Design the vertical rod that passes a breaker's open or closed position up to a switch in its cell. Heights are from the centre of the drive pin at rest.

- Drive pin: 12 mm, on a rocking arm. It rises 37 mm. At both ends of the stroke it stands 1.7 mm in front of the rod's axis, and at mid-stroke on it.
- The arm is 15 mm thick, with an eye 22 mm across; its near face is 3.5 mm to one side of the rod's axis.
- Guide: bore 25 mm, from +118 to +186.
- On top: a head with an M12 thread 26 mm deep, its underside at +291, set up or down by a few millimetres and locked by a nut 10.8 mm high.
- Load 100 N upward; indoor air; 150 a year.

At 100 N strength hardly matters; running freely does. I start from free-cutting bright bar, grind it centreless to 24.8 mm for 0.2 mm of play in the guide, and zinc plate it.

The arm stands 3.5 mm from the axis, so the foot is milled to a tang 6 mm thick that fits beside it. The flats run up to +20, clear of the eye's 11 mm radius, and even with the rod raised they stay well below the guide.

The pin travels in an arc and the rod doesn't. A cross slot 12.1 mm high lets the pin's centre move 2.3 mm sideways, enough for the 1.7 mm of the arc, with little lost motion along the stroke.

The top is turned down to an M12 stud 36 mm long. It reaches 20 mm into the head, and about 5 mm of it stay free under the lock nut for setting the head lower.

CAD program (CadQuery, mm):

```python
"""Plunger."""

import math
import cadquery as cq


def polar(centre, radius, angle):
    return (centre[0] + radius * math.cos(math.radians(angle)), centre[1] + radius * math.sin(math.radians(angle)))


SIDES = (-1, 1)
RELIEF_D, RELIEF_L = 9.4, 4  # behind an M12 thread
PLUNGER_Y = 300
PLUNGER_D = 25
PLUNGER_TOP = 1142
PLUNGER_STUD_L = 36
PIN_D = 12
ROCKER_AXIS = (200, 885)
ROCKER_R = 100
ROCKER_ANGLE = 169.5
FLAT_LINK_T = 6
BOSS_R = 13
PLUNGER_PIN = polar(ROCKER_AXIS, -ROCKER_R, ROCKER_ANGLE)

top, pin = PLUNGER_TOP - PLUNGER_PIN[1], PLUNGER_PIN[0] - PLUNGER_Y

body = (
    cq.Workplane("XY", origin=(0, 0, -BOSS_R))
    .circle((PLUNGER_D - 0.2) / 2)
    .extrude(top + BOSS_R)
    .edges("%CIRCLE")
    .chamfer(1)
)
relief = cq.Workplane("XY", origin=(0, 0, top)).circle(RELIEF_D / 2).extrude(RELIEF_L)
stud = (
    cq.Workplane("XY", origin=(0, 0, top + RELIEF_L))
    .circle(12 / 2)
    .extrude(PLUNGER_STUD_L - RELIEF_L)
    .faces(">Z")
    .edges()
    .chamfer(1)
)
piece = body.union(relief).union(stud)

# Flats that leave a tongue at the lower end
for s in SIDES:
    flat = (
        cq.Workplane("XY", origin=(s * (FLAT_LINK_T / 2 + PLUNGER_D) / 2, 0, -BOSS_R))
        .rect(PLUNGER_D - FLAT_LINK_T / 2, 2 * PLUNGER_D)
        .extrude(20 + BOSS_R)
    )
    piece = piece.cut(flat)

# Slot for the rocker pin, with 0.3 of play at each end
slot_d = PIN_D + 0.1
slot = (
    cq.Workplane("YZ")
    .center(pin / 2, 0)
    .slot2D(0.6 - pin + slot_d, slot_d)
    .extrude(PLUNGER_D, both=True)
)

result = piece.cut(slot)
```
